Three beams of a teaching robot's frame meet at right angles at four of the chassis corners, and this piece joins them there. Take its centre as origin: a cross beam runs off along +x, an upright along +y and a rail along +z.

Each beam is 10 x 10 mm and starts 5 mm from the origin. Its end has a round socket that tapers from 6.05 mm at the mouth to 5.85 mm at 8.2 mm depth. A 0.4 mm chamfer widens the mouth to 6.85 mm at the beam's end. An M3 screw crosses each socket 5 mm from the beam's end. It runs along z in the cross beam and the upright, and along y in the rail. The beam has only a clearance hole, so the thread must be in your piece.

Pupils take the frame apart many times. When someone lifts the 1.35 kg robot by one corner, all 13 N pass through one joint. The robot's middle lies up to 80 mm along the rail from that corner. The corner is visible and gets handled. We need 4,000 a year.

The threads decide the material. They are used again at every rebuild, and M3 threads in plastic would soon strip, so the cube is die-cast in zinc, then drilled, tapped and chromed.

The body is a 10 mm cube, flush with the beams. Three pegs, each 8 mm long, taper from 5.9 to 5.6 mm: they slide in easily and stop 0.2 mm short of the socket's floor. A small cone eases each root. Where the 3 mm hole crosses a peg about 9 mm² is left, so 13 N in shear gives about 1.4 MPa. Bending counts for far more. If the rail's peg alone held the robot level, 13 N at 70 mm from its hole would make 0.91 N m. The section modulus left there is about 4.8 mm³, which gives about 190 MPa, and die-cast zinc yields at 200 MPa or more. The true stress is lower, as the other two pegs share the load and the socket supports the peg on both sides of the hole.

The x and y pegs lie in the parting plane and the z peg points along the draw, so no peg needs a slide. The body's sides lean 1.4 degrees for release. Four tapered holes, 2 mm across and 5 deep, lighten the block round the z peg, where the rail's end covers them.

CAD program (CadQuery, mm):

```python
"""Corner cube B."""

import cadquery as cq

GRID = 10
HALF = GRID / 2
M3 = 3
PEG_ROOT, PEG_TIP, PEG_LENGTH, PEG_FILLET = 5.9, 5.6, 8, 0.35
CUBE_DRAFT, CUBE_EDGE, CUBE_CORNER = 1.4, 0.3, 0.5
CUBE_CORE, CUBE_CORE_PITCH, CUBE_CORE_DEPTH = 2, 6.2, 5  # lightening holes under a beam's end


def turned(points):
    """A solid of revolution about z through (radius, z) points."""
    return cq.Workplane("XZ").polyline(points).close().revolve(360, (0, 0), (0, 1))


tip, root = HALF + PEG_LENGTH, PEG_ROOT / 2 + PEG_FILLET
peg = turned([(0, HALF - 1), (root, HALF - 1), (root, HALF - 0.1), (PEG_ROOT / 2, HALF - 0.1 + PEG_FILLET), (PEG_TIP / 2, tip - 0.4), (PEG_TIP / 2 - 0.4, tip), (0, tip)])

plan = cq.Sketch().rect(GRID, GRID).vertices().chamfer(CUBE_CORNER)
half = cq.Workplane("XY").placeSketch(plan).extrude(HALF, taper=CUBE_DRAFT)
casting = (
    half.union(half.mirror("XY"))
    .faces("<Z or >Z")
    .edges()
    .chamfer(CUBE_EDGE)
    .union(peg.rotate((0, 0, 0), (0, 1, 0), 90))
    .union(peg.rotate((0, 0, 0), (1, 0, 0), -90))
    .union(peg)
)

cores = (
    cq.Workplane("XY", origin=(0, 0, HALF))
    .rarray(CUBE_CORE_PITCH, CUBE_CORE_PITCH, 2, 2)
    .circle(CUBE_CORE / 2)
    .extrude(-CUBE_CORE_DEPTH, taper=2.6)
)
casting = casting.cut(cores)

# the x and y pegs are bored along z, the z peg along y
upright = cq.Workplane("XY").pushPoints([(GRID, 0), (0, GRID)]).circle(M3 / 2).extrude(HALF, both=True)
level = cq.Workplane("XZ", origin=(0, 0, GRID)).circle(M3 / 2).extrude(HALF, both=True)

result = casting.cut(upright).cut(level)
```
